A micro servo's underside needs a cover from z = 0 up to the case rim at z = 6.6, where the case measures 23 x 11.5 mm. Inside lies a circuit board 0.8 mm thick and 9.4 wide, from x = -10.4 to 8.2 about the case centre, with its underside at z = 1.9. Components hang up to 0.55 mm below it, but it is bare near x = 0.8 along both long edges. A motor 10 mm across, with flats 8 mm apart, stands over the board at x = -6 from z = 2.7. Four 1.2 mm screws with heads 2.0 x 0.7 mm enter from below at (±10.2, ±4.45): 18 mm long at the motor end, 16 mm at the other. Their tips must stop below z = 19.6. A flat lead of three 0.8 mm cores, soldered to the top of the board, leaves at the +x end, held down from above by a tongue on the case whose edge stands at z = 3.85, and may be tugged with 10 N. We need 200,000 a year.

The cover protects the board and carries the screw heads. It is injection moulded in PBT-GF30, with walls and floor of 0.8 mm and 0.5 degrees of draft. The floor leaves 1.1 mm under the board, so the components have about 0.5 mm of air. Two ledges at x = 0.8 end 0.25 mm below the board and catch it before a component can touch the floor.

Screw heads sit in corner recesses, at z = 0.9 by the motor and 3.1 at the lead end. With the two screw lengths, that puts the tips at 18.9 and 19.1. From x = 7.2 the floor slopes up at 32 degrees and still clears the end of the board by 0.28 mm. That is less than the components hang down, so the board's designer is asked to keep its last 0.8 mm bare below.

The motor's round sides are let into the long walls, which leaves 0.67 mm there. Outside the screw holes the end walls are about 0.5 mm thick. The lead's slot is 2.6 mm wide at its floor and opens upward, so the lead is laid in, not threaded.

The slot's floor at z = 3.2 and the tongue leave 0.65 mm for the 0.8 mm cores and so squeeze them by 0.15 mm, over 0.7 mm of length. That does not hold a tug of 10 N: with friction of 0.3 on both faces it would take 10 / (2 x 0.3) = 17 N of squeeze on about 1 mm² of soft insulation, more than it can keep up. The rest would pull on the solder joints, so before the cover goes on, the cores are bonded to the board with epoxy, from the joints to the board's end. The epoxy buries the joints and wraps at least 1 mm of each core's insulation, 3 x 3.14 x 0.8 x 1 = 7.5 mm² in all. Even the whole 10 N is then a shear of only 1.3 N/mm², where epoxy holds 2 or more on clean PVC, and it grips the soldered ends as well. The lead is therefore insulated with PVC, not with silicone, to which epoxy doesn't stick. The board is soldered to the motor and passes the tug on to it.

The model, in build123d, shows the cover alone:

```python
"""Bottom cover."""

import math
from build123d import *

CASE_L = 23.0
CASE_W = 11.5
CORNER_R, EDGE_R = 0.8, 0.25
WALL, FLOOR = 0.8, 0.8
ROOM_W = CASE_W - 2 * WALL
ROOM_R = 0.4
ROOT_R = 0.25
DRAFT = 0.5
TOP_DRAFT = 1.0
SEAM_Z = 6.6
DECK_Z = 14.7
BASE_L = CASE_L - 0.2
SLOPE_X, SLOPE = 7.2, 32
RECESS_X, RECESS_Y, RECESS_R = 9.15, 3.4, 0.9
MOTOR_END_SEAT_Z, LEAD_END_SEAT_Z = 0.9, 3.1
SLOT_W = 2.6
SLOT_Z = 3.2  # the lead is only squeezed here; the epoxy on the board takes a tug
SLOT_DRAFT = 4
SCREW_X, SCREW_Y = 10.2, 4.45
SCREW_HOLE = 1.35
POST_R = 1.45
POST_GAP = 1.0
SCREW_PLACES = [(sx * SCREW_X, sy * SCREW_Y) for sx in (-1, 1) for sy in (-1, 1)]
DECK_T = 0.9
RIB_T = 0.8
UNDER_DECK_Z = DECK_Z - DECK_T
MOTOR_X = -6.0
MOTOR_D = 10.0
MOTOR_FLATS = 8.0
MOTOR_L = 11.1
MOTOR_PLAY = 0.04
BOARD_T = 0.8
BOARD_Z = UNDER_DECK_Z - MOTOR_L - BOARD_T
LEDGE_X, LEDGE_Y, LEDGE_GAP = 0.8, 4.1, 0.25  # where the board's underside is bare; it meets them before its parts meet the floor
MOTOR_AT = (MOTOR_X, 0)
BASE = (Align.CENTER, Align.CENTER, Align.MIN)


def level(z):
    return Plane.XY.offset(z)


def lean(height, angle=DRAFT):
    """How far a drafted wall moves over this height."""
    return height * math.tan(math.radians(angle))


def heading(start, end):
    return math.degrees(math.atan2(end[1] - start[1], end[0] - start[0]))


def drafted(outline, height, angle=DRAFT):
    """A level outline raised (or sunk) by height, its sides leaning in by the draft angle."""
    way = (0, 0, math.copysign(1, height))
    prisms = []
    for face in outline.faces():
        with BuildPart() as prism:
            extrude(face, amount=abs(height), dir=way)
            sides = prism.faces().filter_by(lambda f: abs(f.normal_at().Z) < 0.01)
            draft(sides, Plane(face.center(), z_dir=way), angle)
        prisms.append(prism.part)
    return prisms


def corner_blocks(z, reach_x, reach_y, radius, ends=(-1, 1)):
    """Outlines that fill the case's corners, from reach_x and reach_y outward."""
    size = 6
    with BuildSketch(level(z)) as blocks:
        with Locations(*[(sx * (reach_x + size / 2), sy * (reach_y + size / 2)) for sx in ends for sy in (-1, 1)]):
            RectangleRounded(size, size, radius)
    return blocks.sketch


def posts(z, radius=POST_R):
    return corner_blocks(z, SCREW_X - radius, SCREW_Y - radius, radius)


def motor_relief(z_closed, z_open):
    """Room for the round sides of the motor's can, drafted toward the open end; the two screw holes beside it open into it."""
    height, radius = abs(z_open - z_closed), MOTOR_D / 2 + MOTOR_PLAY
    with BuildPart() as relief:
        with Locations(Plane((*MOTOR_AT, z_closed), x_dir=(1, 0, 0), z_dir=(0, 0, z_open - z_closed))):
            Cone(radius, radius + lean(height), height, align=BASE)
            Box(MOTOR_FLATS + WALL, CASE_W, height, align=BASE, mode=Mode.INTERSECT)
        with BuildSketch(level(z_closed)) as gaps:
            for screw in SCREW_PLACES[:2]:
                with Locations(screw):
                    Rectangle(2 * POST_R, POST_GAP, rotation=heading(screw, MOTOR_AT), align=(Align.MIN, Align.CENTER))
        add(drafted(gaps.sketch, z_open - z_closed, -DRAFT))
        with Locations(*[(*screw, min(z_closed, z_open)) for screw in SCREW_PLACES[:2]]):
            Cylinder(SCREW_HOLE / 2, height, align=BASE)
    return relief.part


def slope_wedge(inset):
    """Side outline of all that lies under the bottom cover's slope, or under a face inset from it."""
    x0 = SLOPE_X - inset / math.sin(math.radians(SLOPE))
    with BuildSketch(Plane.XZ) as wedge:
        Polygon((x0, 0), (CASE_L, 0), (CASE_L, lean(CASE_L - x0, SLOPE)), align=None)
    return wedge.sketch


def floor_edges(body):
    """The edges of the bottom cover's floor and slope."""
    floor, slope = body.faces().filter_by(lambda face: face.normal_at().Z < -0.5)
    return floor.edges() + slope.edges()


def slot_outline(z0, z1, play=0.0):
    """The lead's slot in the end wall between two heights; it opens upward."""
    low, high = (SLOT_W / 2 + lean(z - SLOT_Z, SLOT_DRAFT) - play for z in (z0, z1))
    with BuildSketch(Plane.YZ) as slot:
        Polygon((-low, z0), (low, z0), (high, z1), (-high, z1), align=None)
    return slot.sketch


def bottom_cover_room():
    """The hollow of the bottom cover, with screw posts and the board's ledges standing in it"""
    depth = SEAM_Z - FLOOR
    with BuildPart() as room:
        with BuildSketch(level(SEAM_Z)):
            RectangleRounded(BASE_L - 2 * WALL, ROOM_W, ROOM_R)
        extrude(amount=-depth, taper=DRAFT)
        extrude(slope_wedge(FLOOR), amount=CASE_W, both=True, mode=Mode.SUBTRACT)
        fillet(floor_edges(room), ROOT_R)
        add(drafted(posts(FLOOR), depth), mode=Mode.SUBTRACT)
        # Walls round the recesses of the screw heads
        for end, seat_z in ((-1, MOTOR_END_SEAT_Z), (1, LEAD_END_SEAT_Z)):
            blocks = corner_blocks(FLOOR, RECESS_X - WALL, RECESS_Y - WALL, RECESS_R + WALL, [end])
            add(drafted(blocks, seat_z + WALL - FLOOR), mode=Mode.SUBTRACT)
        add(motor_relief(BOARD_Z, SEAM_Z))
        # Ledges under the board
        with BuildSketch(level(FLOOR)):
            with Locations(*[(LEDGE_X, sy * (LEDGE_Y + 1)) for sy in (-1, 1)]):
                Rectangle(RIB_T, 2)
        extrude(amount=BOARD_Z - LEDGE_GAP - FLOOR, taper=TOP_DRAFT, mode=Mode.SUBTRACT)
    return room.part


with BuildPart() as cover:
    with BuildSketch(level(SEAM_Z)):
        RectangleRounded(BASE_L, CASE_W, CORNER_R)
    extrude(amount=-SEAM_Z, taper=DRAFT)
    extrude(slope_wedge(0), amount=CASE_W, both=True, mode=Mode.SUBTRACT)
    fillet(floor_edges(cover), EDGE_R)
    # Corner recesses for the screw heads
    for end, seat_z in ((-1, MOTOR_END_SEAT_Z), (1, LEAD_END_SEAT_Z)):
        recesses = corner_blocks(0, RECESS_X - lean(seat_z), RECESS_Y - lean(seat_z), RECESS_R, [end])
        add(drafted(recesses, seat_z), mode=Mode.SUBTRACT)
    add(bottom_cover_room(), mode=Mode.SUBTRACT)
    extrude(Pos(SCREW_X, 0, 0) * slot_outline(SLOT_Z, SEAM_Z), amount=2, dir=(1, 0, 0), mode=Mode.SUBTRACT)
    with Locations(*[(x, y, 0) for x, y in SCREW_PLACES]):
        Cylinder(SCREW_HOLE / 2, SEAM_Z, align=BASE, mode=Mode.SUBTRACT)

result = cover.part
```
